Design the upright shaft that turns the ball feeder of a table tennis launcher.

Measure z upward from the lower face of the lower bearing. Two 608 bearings (8 mm bore) sit at z 0 to 7 and 33 to 40, each with a 2 mm spacer ring on its outer side. The driving gear's hub fills z -22.2 to -2.4, and the rotor's hub 42.2 to 65. Both have a plain 8 mm bore and a 3.1 mm slot across the end that faces the bearings. A light stirring bar sits at the top, its hub from 175 to 192; the lowest 14 mm has a D bore with the flat 3 mm from the axis. Between rotor and bar a loose sleeve of 8.4 mm bore, from 65 to 174.6, keeps the rotor down.

The gear passes 1 N·m to the rotor, 1.9 at peak. Everything must slide on by hand and come off again for service. The upper part runs among the balls, indoors. 3,000 a year.

Ground 8 mm stainless bar already fits the bearings and leaves no rust on the balls, so the work is only facing, chamfering, tapping, one flat and two cross holes. It is 211 mm long.

The 3 mm cross holes, at z -3.7 and 43.5, take spring pins that lie in the hubs' slots. Each pin is both key and shoulder, so neither hub is pressed on. The shaft hangs on the upper pin, and the lower one leaves 0.2 mm of end float.

At 1.9 N·m the plain bar sees 16T/πd³ = 19 MPa. In torsion the edge of a cross hole sees four to five times that, at most 95 MPa, which is still well below yield.

An M4 thread in the foot holds the gear up on its pin. Its drilling ends almost 5 mm short of the cross hole. An M3 thread at the top holds the stirring bar, which a 15 mm long flat drives.

CAD program (CadQuery, mm):

```python
"""Feed shaft. Here z counts from the machine's floor: the brief's z 0, the lower face of the lower bearing, is CARTRIDGE_Z."""

import cadquery as cq

SHAFT_D, SHAFT_FLAT, SHAFT_Z, SHAFT_TOP = 8, 3, 89, 300  # ground bar, h6, for the 608 bearings; the flat lies 3 from the axis
FEED_SPACER = 2
SPRING_PIN_D = 3  # nominal diameter: that of the drilled hole
CARTRIDGE_Z = 111
CARTRIDGE_TOP = 151
CROSS_PIN_Z = (CARTRIDGE_Z - FEED_SPACER - SPRING_PIN_D / 2 - 0.2, CARTRIDGE_TOP + FEED_SPACER + SPRING_PIN_D / 2)  # the shaft hangs on the upper pin, with 0.2 of end float
STIRRER_HUB = 14

SHAFT_FLAT_Z, SHAFT_LEAD_IN, SHAFT_THREAD = SHAFT_TOP - STIRRER_HUB - 1, 0.6, 9

shaft = (
    cq.Workplane("XY", origin=(0, 0, SHAFT_Z))
    .circle(SHAFT_D / 2)
    .extrude(SHAFT_TOP - SHAFT_Z)
    .edges("%CIRCLE")
    .chamfer(SHAFT_LEAD_IN)
    .faces(">Z")
    .workplane()
    .cboreHole(2.5, 3, SHAFT_THREAD, SHAFT_THREAD + 2)
    .faces("<Z")
    .workplane()
    .cboreHole(3.3, 4, SHAFT_THREAD, SHAFT_THREAD + 3)
)

flat = cq.Workplane("XY", origin=(0, SHAFT_FLAT, SHAFT_FLAT_Z)).box(
    10, 5 - SHAFT_FLAT, SHAFT_TOP - SHAFT_FLAT_Z, centered=(True, False, False)
)
cross_pins = (
    cq.Workplane("YZ")
    .pushPoints([(0, z) for z in CROSS_PIN_Z])
    .circle(SPRING_PIN_D / 2)
    .extrude(5, both=True)
)

result = shaft.cut(flat).cut(cross_pins)
```
